Front half of a toy dart launcher's housing, worn on a robot's forearm. Datum: the barrel axis at the muzzle's front; "up" runs along the barrel, "in" toward the forearm. The halves meet on the barrel axis.

- Muzzle: eight-sided neck, 10 mm over corners, with a 14 mm flange behind a wall at 29.9 to 31.7 up.
- Rubber ring, 5.5 mm outside, at 34.5 up.
- Dart: tail 4 mm across, reaching 40 up. The plunger's 3.3 mm rod pushes it out from there.
- Plunger: 10 mm head, front face travelling from 61.6 to 41.6 up. Its 7.5 mm spring pushes against 73.6 up with 5.5 N.
- Catch: 2.4 mm thick, just under 61.6 up, sliding 1.8 mm inward. Its frame is 15.8 mm wide and at rest ends 9.05 mm out, where this half stops it. Button 17 × 9 mm on the outer side, 49 to 66 up. A 4 mm spring seats 17.2 in.
- Forearm: opening 22.2 × 9.2 mm, centred 49 up, face 18.5 in, wall 3 mm.
- Back half: 3.8 mm sockets at (in, up) (-11.5, 45), (11.2, 47.5), (-9.4, 68.2). The first two are in 6.5 mm tubes that reach 3 mm past the parting into this half; the third opens on the parting.
- 100,000 a year.

All the moving parts are centred on one plane through the barrel axis, so I split the housing there. They are laid into one half and trapped by the other. It is ABS, injection moulded with a straight pull and 1.8 mm walls.

Ribs do the guiding. Rails on both sides and a keel in front form the channel for the 10 mm head. They break off for 3 mm, where the catch slides across. Walls across the barrel seat the rubber ring, stop the plunger at 41.6 and back up the spring at 73.6. The stop is 2 mm thick, because every shot ends on it.

The forearm closes on half a tenon. Its neck fills half of the 9.2 mm opening, and a flange overhangs by 2 mm behind the wall. Pockets leave 1.5 mm walls and a middle rib, so it does not sink.

Three bosses with 3.6 mm spigots take 2 mm screws from the back half, which keeps this face clean. A fin, a ridge and a panel dress the outside.

CAD program (build123d, mm):

```python
"""Launcher front."""

import math
from build123d import *

WALL, RIB, FLOOR = 1.8, 1.2, 1.4  # shells, ribs, and what a screw's head bears on
DRAFT = 1.0
PIN_DRAFT = 0.7
GAP = 0.1
PLAY = 0.3
RELIEF = 0.5
FAR = 60  # beyond any shell's wall
SMALL = dict(d=2.0, long=6, head=3.8, high=1.66, pilot=1.5, clear=2.3, boss=4.4, spigot=3.6, bore=4.3, tube=6.7)
SPIGOT_HIGH = 1.0
PILOT_DEPTH = 8
MOUNT_V = 18.5
MOUNT_U, MOUNT_WIDE, MOUNT_WALL, MOUNT_FLANGE, TENON_WALL = (38, 60), 9, 3, (2, 2.2), 1.5
LAUNCHER = [(-13, 8.5, 31.7), (13, 10, 31.7), (16.7, 12, 43), (16.7, 11.5, 63), (3, 7, 77.5), (-3.5, 6, 78.5), (-13, 5, 67), (-17.5, 6, 41), (-3, 14, 31.7),
    (-7, 15.5, 44), (-3, 14.5, 66)]
LAUNCHER_FIN, LAUNCHER_SCREWS = [(-13.5, 67), (-13, 87.5), (-6.5, 95.5), (-3, 93.5), (5.5, 77)], [((-11.5, 45), -3, SMALL), ((11.2, 47.5), -3, SMALL),
    ((-9.4, 68.2), 0, SMALL)]
LAUNCHER_RIDGE, LAUNCHER_PANEL = [(-15, 41.5), (-12, 41.5), (0.8, 75), (-3.2, 76)], [(-1.5, 65), (3, 73.6), (15.6, 63), (15.6, 58), (11, 56)]
LAUNCHER_STUD, FIN_RIM = ((0, 36.5), 7), 2.4
MUZZLE_U = (11, 17, 21, 29.7)
MUZZLE_TAIL = (5, 7, 33.8)
BARREL_D = 4.4
DART_RING = (3.5, 1)
DART_RING_U = 34.5
PLUNGER_HEAD = 10
PLUNGER_U = 61.6
STROKE = 20
CATCH_THICK = 2.4
CATCH_TRAVEL = 1.8
BUTTON = (-20, -15.8, 49, 66, 9)
CATCH_BAR = 2
MAIN_SPRING, CATCH_SPRING = dict(wire=0.5, outer=7.5, active_coils=8, free_length=31.5, fitted_length=8.5), dict(wire=0.3, outer=4, active_coils=6, free_length=14,
    fitted_length=10)
SIDE, FRONT, TOP = Plane.YZ, Plane.XZ, Plane.XY  # sketches in (y, z), (x, z) and (x, y); heights run along +x, -y and +z


def tan(degrees):
    return math.tan(math.radians(degrees))


def polar(centre, radius, degrees):
    return (centre[0] + radius * math.cos(math.radians(degrees)), centre[1] + radius * math.sin(math.radians(degrees)))


def rect(u0, u1, v0, v1):
    return [(u0, v0), (u1, v0), (u1, v1), (u0, v1)]


def sketch(points, inset=0.0, r=0.0, height=0.0):
    """The edges of a polygon, moved inward by inset; a corner is rounded by its third number, or by r."""
    if sum(a[0] * b[1] - a[1] * b[0] for a, b in zip(points, [*points[1:], points[0]])) < 0:
        points = points[::-1]
    spots, bends = [Vector(p[0], p[1], height) for p in points], []
    for k, p in enumerate(spots):
        a, b = (p - spots[k - 1]).normalized(), (spots[(k + 1) % len(spots)] - p).normalized()
        turn = math.atan2(a.cross(b).Z, a.dot(b))
        p = p + Vector(-a.Y - b.Y, a.X + b.X) * (inset / (1 + a.dot(b)))
        radius = (points[k][2] if len(points[k]) > 2 else r) * (abs(turn) > 1e-3)
        radius = radius and max(radius - inset * math.copysign(1, turn), 0.2)
        reach = radius * abs(math.tan(turn / 2))
        bends.append((p - a * reach, a, p + b * reach, radius))
    edges = []
    for (start, way, end, radius), after in zip(bends, [*bends[1:], bends[0]]):
        edges += [Edge.make_tangent_arc(start, way, end)] if radius else []
        edges += [Edge.make_line(end, after[0])] if (after[0] - end).length > 1e-6 else []
    return edges


def flank(a, b):
    """The face between an edge and its like on the next level."""
    if a.geom_type == GeomType.LINE:
        return Face(Wire.make_polygon([a @ 0, a @ 1, b @ 1, b @ 0]))
    return Face.make_surface_from_curves(a, b)


def closed(faces):
    solid = Solid(Shell(faces))
    return solid if solid.volume > 0 else Solid(solid.wrapped.Reversed())


def pad(plane, points, *levels, r=0.0, edge=0.0):
    """An outline lofted through levels (height, inset); edge rounds the last one."""
    rings = [sketch(points, inset, r, height) for height, inset in levels]
    solid = closed([Face(Wire(rings[0])), Face(Wire(rings[-1])), *(flank(a, b) for low, high in zip(rings, rings[1:]) for a, b in zip(low, high))])
    if edge:
        solid = solid.fillet(edge, solid.edges().filter_by_position(Axis.Z, levels[-1][0] - 1e-3, levels[-1][0] + 1e-3))
    return plane.location * solid


def prism(plane, points, start, end, draft=DRAFT, inset=0.0, r=0.0, edge=0.0):
    """An outline extruded from start to end, narrowing by draft."""
    return pad(plane, points, (start, inset), (end, inset + abs(end - start) * tan(draft)), r=r, edge=edge)


def turned(plane, at, profile):
    """A profile (radius, height; a third number rounds that corner) revolved about the plane's normal."""
    face = Plane.XZ.location * Face(Wire(sketch(profile)))
    return plane.location * Pos(at) * Solid.revolve(face, 360, Axis.Z)


def post(plane, at, d, start, end, draft=0.0, lead=0.0):
    """A round post of diameter d at start, narrowing by draft toward end, where lead chamfers it."""
    tip, back = d / 2 - abs(end - start) * tan(draft), math.copysign(lead, end - start)
    return turned(plane, at, [(0, start), (d / 2, start), *([(tip, end - back)] if lead else []), (tip - lead, end), (0, end)])


def faceted(points, grown=0.0):
    """The convex body on these corners, grown outward with round edges."""
    with BuildPart() as p:
        ConvexPolyhedron(points)
        if grown:
            offset(amount=grown, kind=Kind.ARC)
    return p.part.solid()


def fuse(*solids):
    """Adds features to the piece being built."""
    add(list(solids))


def cut(*solids):
    add(list(solids), mode=Mode.SUBTRACT)


def hollow(room, *standing):
    """Cuts the room out of the piece being built, and leaves these ribs and bosses standing in it."""
    cut(room.cut(*standing) if standing else room)


def depth_to(room, plane, at, side):
    """How high the room is over a point of the parting."""
    line = Axis(plane.from_local_coords((*at, side * FAR)), plane.z_dir * -side)
    return max(abs(plane.to_local_coords(point).Z) for point, _ in room.find_intersection_points(line))


def pilot(plane, at, start, end, screw, deepest=PILOT_DEPTH):
    """A cored hole for a screw's thread, with a lead-in."""
    way, r = math.copysign(1, end - start), screw["pilot"] / 2
    end = start + way * min(abs(end - start), deepest * screw["pilot"])
    return turned(plane, at, [(0, start - way), (r + 0.3, start - way), (r + 0.3, start), (r + 0.05, start + way * 0.3),
        (r + 0.05 - abs(end - start) * tan(PIN_DRAFT), end), (0, end)])


def half_shell(plane, side, room, screws, sunk, *standing, draft=PIN_DRAFT):
    """Hollows the piece being built, which lies on that side of plane. screws are (place, height at which the halves meet, kind):
    one half has tubes that sink the heads, the other bosses whose spigots locate in the tubes."""
    size = "tube" if sunk else "boss"
    hollow(room, *standing, *(post(plane, at, s[size], meet, side * FAR, -draft) for at, meet, s in screws))
    past = [post(plane, at, s[size] - 0.2, side * 0.5, meet, draft) for at, meet, s in screws if meet * side < 0]
    spigots = [post(plane, at, s["spigot"], meet + side * 0.5, meet - side * SPIGOT_HIGH, DRAFT) for at, meet, s in screws if not sunk]
    for features in filter(None, (past, spigots)):
        fuse(*features)
    cut(*(sunk_hole(plane, at, meet, side, s) if sunk else pilot(plane, at, meet - side * SPIGOT_HIGH,
        side * min(depth_to(room, plane, polar(at, 1, a), side) for a in (45, 135, 225, 315)), s) for at, meet, s in screws))


def sunk_hole(plane, at, meet, side, s):
    socket, seat = (s["spigot"] + 0.2) / 2, SPIGOT_HIGH + FLOOR
    steps = [(0, -1), (socket, -1), (socket, SPIGOT_HIGH), (s["clear"] / 2, SPIGOT_HIGH), (s["clear"] / 2, seat), (s["bore"] / 2, seat),
        (s["bore"] / 2 + FAR * tan(PIN_DRAFT), FAR), (0, FAR)]
    return turned(plane, at, [(r, meet + side * h) for r, h in steps])


def notch(plane, points, side=1, r=0.0, end=FAR):
    """A cut in the rim of a half shell, which widens toward the parting."""
    return prism(plane, points, -side * 0.01, side * end, PIN_DRAFT, r=r)


def octagon(r):
    return [polar((0, 0), r, 45 * k) for k in range(8)]


TENON_NECK = MOUNT_WALL + 0.2
CATCH_U = (PLUNGER_U - CATCH_THICK - 0.02, PLUNGER_U - 0.02)
CATCH_MID, CATCH_END = sum(CATCH_U) / 2, 7.2
CHANNEL = PLUNGER_HEAD / 2 + 0.25
CATCH_BACK = -CHANNEL - CATCH_TRAVEL - CATCH_BAR
side = 1

corners = [(v, s * y, u) for v, y, u in LAUNCHER for s in (1, -1)]
half = lambda grown: prism(FRONT, [(v, u) for v, _, u in LAUNCHER[:-3]], 0, side * 30, DRAFT, 0.03 - grown, grown / 3)
stop, rear = PLUNGER_U - STROKE, PLUNGER_U + 3.5 + MAIN_SPRING["fitted_length"]
flange, middle, (lip, thick) = MOUNT_V + TENON_NECK, sum(MOUNT_U) / 2, MOUNT_FLANGE
with BuildPart() as p:
    fuse(faceted(corners, WALL) & half(WALL), pad(FRONT, LAUNCHER_FIN, (0, 0), (side * 1.6, 0.05), (side * 3, 1.2), r=1.5))
    fuse(prism(FRONT, rect(MOUNT_V - 1, flange + 1, *MOUNT_U), 0, side * MOUNT_WIDE / 2),
        prism(FRONT, rect(flange, flange + thick, MOUNT_U[0] - lip, MOUNT_U[1] + lip), 0, side * (MOUNT_WIDE / 2 + lip), PIN_DRAFT))
    cut(*(notch(FRONT, rect(MOUNT_V + 0.1, flange, *span), side, end=MOUNT_WIDE / 2 - TENON_WALL)
        for span in ((MOUNT_U[0] + TENON_WALL, middle - RIB / 2), (middle + RIB / 2, MOUNT_U[1] - TENON_WALL))))
    cut(prism(FRONT, LAUNCHER_FIN, side * (3 - RELIEF), side * 4, -DRAFT, FIN_RIM, 1.5).cut(faceted(corners, WALL)))
    fuse(post(FRONT, *LAUNCHER_STUD, side * 15, side * 18.2, DRAFT, 0.6),
        *(prism(FRONT, outline, side * 4, side * 30, 2, 0, 1) & faceted(corners, WALL + rise) for outline, rise in ((LAUNCHER_RIDGE, 1), (LAUNCHER_PANEL, 0.8))))
    rib = lambda v0, v1, u0, u1, start=0: prism(FRONT, rect(v0, v1, u0, u1), side * start, side * FAR, -PIN_DRAFT)
    rails = [rib(s * (CHANNEL + 0.15), s * (CHANNEL + 0.15 + RIB), u0, u1) for s in (1, -1)
        for u0, u1 in ((stop - 1, CATCH_U[0] - 0.3), (CATCH_U[1] + 0.3, rear + 1))]
    keels = [rib(-RIB / 2, RIB / 2, u0, u1, CHANNEL) for u0, u1 in ((stop - 1, CATCH_U[0] - 0.3), (CATCH_U[1] + 0.3, rear + 1))]
    ring_back = DART_RING_U + DART_RING[1] / 2 + 0.2  # walls across the barrel: the dart ring's seat, the plunger's guide and stop, the spring's guide and seat
    walls = [rib(-4.6, 4.6, MUZZLE_TAIL[2] + 0.15, ring_back + 1.1), rib(-6.7, 6.7, stop - 2, stop), rib(-6.7, 6.7, rear - 3, rear - 1.8),
        rib(-6.7, 6.7, rear + 0.04, rear + 1.5)]
    half_shell(FRONT, side, faceted(corners) & half(0), [(at, -y, s) for at, y, s in LAUNCHER_SCREWS], side < 0, *rails, *keels, *walls,
        rib(CATCH_BACK - RIB, CATCH_BACK - 0.03, CATCH_U[0] - 1, CATCH_U[1] + 1, 3.3))
    wall = MOUNT_V - WALL
    cut(post(TOP, (0, 0), DART_RING[0] + 2 * DART_RING[1] + 0.8, MUZZLE_TAIL[2] - 1, ring_back), post(TOP, (0, 0), MAIN_SPRING["outer"] + 0.6, rear - 4, rear - 1))
    cut(post(TOP, (0, 0), BARREL_D, MUZZLE_TAIL[2], stop + 1), prism(TOP, octagon(MUZZLE_TAIL[0]), MUZZLE_U[3] - 1, MUZZLE_TAIL[2], 0, -GAP),
        post(SIDE, (0, CATCH_MID), CATCH_SPRING["outer"] + PLAY, wall - 2, CATCH_END + CATCH_SPRING["fitted_length"]))
    cut(notch(FRONT, rect(BUTTON[0], BUTTON[1] + CATCH_TRAVEL + 1.5, BUTTON[2] - 0.25, BUTTON[3] + 0.25), side, end=BUTTON[4] / 2 + 0.25))

result = p.part
```
